A folding propeller blade swings on this bearing piece, which sits on an M4 bolt. The blade's root is carbon, 8 mm thick, with a 6.0 mm bore. It lies between two washers, each 0.8 mm thick with a 6.2 mm bore, and the stack is held between two flat metal plates. With the lower plate as datum, the upper one is 9.6 mm above it. The bolt's lock nut must be able to set the friction on the blade by squeezing this stack. At full speed the blade pulls sideways with about 660 N, while it hardly turns; it swings through 90° when it is folded or opened. Rain and dust get in. There are eight blades on a drone, so 960 pieces are needed a year.

The carbon bore needs a smooth, hard partner that doesn't rust. I turn the sleeve from 303 stainless bar, which cuts cleanly and needs no coating.

It is 5.95 mm outside, so the blade swings with 0.05 mm of play and doesn't rattle. The 4.1 mm bore sits closely on the bolt. Over the root's thickness the pull of 660 N acts on 6 x 8 mm, or 14 MPa, which spares the carbon from the bolt's thread and edges.

The length matters most. A sleeve of 9.6 mm or more would take the nut's clamping force itself and leave the blade loose. At 9.3 mm it is 0.3 mm shorter than the stack, so the nut squeezes washers and root and sets the friction. The washers can also wear a little before the sleeve takes the load.

CAD program (build123d, mm):

```python
"""Pivot sleeve. Shorter than root and washers, so that the lock nut sets the blade's friction."""

from build123d import *

ROOT_T = 8
WASHER_T = 0.8
PIVOT_D = 6
PIVOT_PLAY = 0.05
BOLT_HOLE = 4.1
HUB_GAP = ROOT_T + 2 * WASHER_T
PIVOT_L = HUB_GAP - 0.3


def outline(points, plane=Plane.XY, radius=0):
    """A sketch through the points, with rounded corners if a radius is given."""
    with BuildSketch(plane) as sketch:
        Polygon(*points, align=None)
        if radius:
            fillet(sketch.vertices(), radius)
    return sketch.sketch


def half_section(points):
    """The (radius, height) outline of a round piece."""
    return outline(points, Plane.XZ)


outer = PIVOT_D - PIVOT_PLAY
inner = BOLT_HOLE
height = PIVOT_L

with BuildPart(mode=Mode.PRIVATE) as part:
    revolve(half_section([(inner / 2, 0), (outer / 2, 0), (outer / 2, height), (inner / 2, height)]))

result = part.part
```
